A 10 mm steel ball sits in a plastic socket at each end of a strut. This piece keeps it there. The fitter snaps the ball in by hand, and it must then hold 100 N along the stud's axis.

From the ball's centre: the socket's back is round, with a groove 5.3 mm wide and a floor at 6.9 mm radius. The head is 14.6 mm wide, and the piece should not stand out noticeably from it. On each side a slot 1.2 mm wide, sloping at 45° to the stud's axis, leads through a window into the ball's pocket on the mouth's side. The slot's outer face lies 5.58 mm from the centre, and ends at the window's edge, 5.25 mm from the stud's axis. The piece slides on over the head's free end and is lifted off with a small screwdriver.

Light rattle is not acceptable. Cab air, -20 to +80 °C; 200,000 a year.

The piece must spread for the ball and spring back, so it is a C-shaped band of spring steel, stamped from strip, formed, then hardened, tempered and blackened.

The band is 5 mm wide, for 0.15 mm of play on each side of the groove, and 0.45 mm thick. Its round back wraps 156° at 6.9 mm radius, and its bends of 1.8 mm, four thicknesses, bring it level with the head's sides.

The ends follow the 45° slots and lie tangent to the ball, on the mouth's side. Their tips stand 3.45 mm from the stud's axis, so they overlap the ball's radius by 1.55 mm. A pull presses them against the slots' outer faces, which carry the load instead of the band's round back. The tips reach 1.85 mm past the edges of these faces, and do bend: a pull of 100 N puts 71 N on each, so 131 N mm on a section of 5 x 0.45 mm, or about 775 MPa. That is less than as the ball passes. Unloaded, the ends would spring 0.12 mm into the ball's room; this preload stops the rattle.

I estimate 990 MPa as the ball passes, against a yield near 1350 MPa. Snap-in force and the 100 N pull are to be tested.

The model, in CadQuery:

```python
"""Socket clip: a band round the head. Ball centre at the origin, strut along x, mouth toward -y. Its ends lie tangent behind the ball, so that a pull wedges them on the slots."""

from math import cos, radians, sin, tan
import cadquery as cq

BALL_D = 10
SLOT_ANGLE = 45
CLIP_W = 5
CLIP_R = 6.9
CLIP_T, CLIP_BEND, CLIP_CORNER = 0.45, 1.8, 0.5
CLIP_WRAP = 156  # degrees of its round back
CLIP_PRESS = 0.12  # how far its ends would spring into the ball's room
GRIP_R = BALL_D / 2 - CLIP_PRESS
CLIP_KNEE = SLOT_ANGLE + 90 - CLIP_WRAP / 2  # the bend between leg and end
CLIP_END = (CLIP_R - GRIP_R * cos(radians(CLIP_KNEE))) / sin(radians(CLIP_KNEE))


def on_clip_end(along, out=0.0):
    """The point (y, z) so far along the clip's end from its tip, and so far out from its inner face."""
    slope, r = radians(SLOT_ANGLE), GRIP_R + out
    return along * cos(slope) - r * sin(slope), along * sin(slope) + r * cos(slope)


def clip_side(out):
    """The points (y, z) of the upper half, so far out from the inner face: tip, bend's start, bend's end, leg's start."""
    wrap = radians(CLIP_WRAP / 2)
    straight = CLIP_END - CLIP_BEND * tan(radians(CLIP_KNEE / 2))
    y, z = on_clip_end(straight, -CLIP_BEND)  # the bend's centre
    bend_r, back_r = CLIP_BEND + out, CLIP_R + out
    return [
        on_clip_end(0, out),
        on_clip_end(straight, out),
        (y + bend_r * cos(wrap), z + bend_r * sin(wrap)),
        (back_r * cos(wrap), back_r * sin(wrap)),
    ]


inner, outer = clip_side(0), clip_side(CLIP_T)
inner_low = [(y, -z) for y, z in inner]
outer_low = [(y, -z) for y, z in outer]

clip = (
    cq.Workplane("YZ")
    # inner face, from the upper tip to the lower
    .moveTo(*inner[0])
    .lineTo(*inner[1])
    .tangentArcPoint(inner[2], relative=False)
    .lineTo(*inner[3])
    .threePointArc((CLIP_R, 0), inner_low[3])
    .lineTo(*inner_low[2])
    .tangentArcPoint(inner_low[1], relative=False)
    .lineTo(*inner_low[0])
    # outer face, and back
    .lineTo(*outer_low[0])
    .lineTo(*outer_low[1])
    .tangentArcPoint(outer_low[2], relative=False)
    .lineTo(*outer_low[3])
    .threePointArc((CLIP_R + CLIP_T, 0), outer[3])
    .lineTo(*outer[2])
    .tangentArcPoint(outer[1], relative=False)
    .lineTo(*outer[0])
    .close()
    .extrude(CLIP_W / 2, both=True)
)

result = (
    clip.edges()
    .filter(lambda e: e.geomType() == "LINE" and abs(e.Length() - CLIP_T) < 0.01)
    .fillet(CLIP_CORNER)
)
```
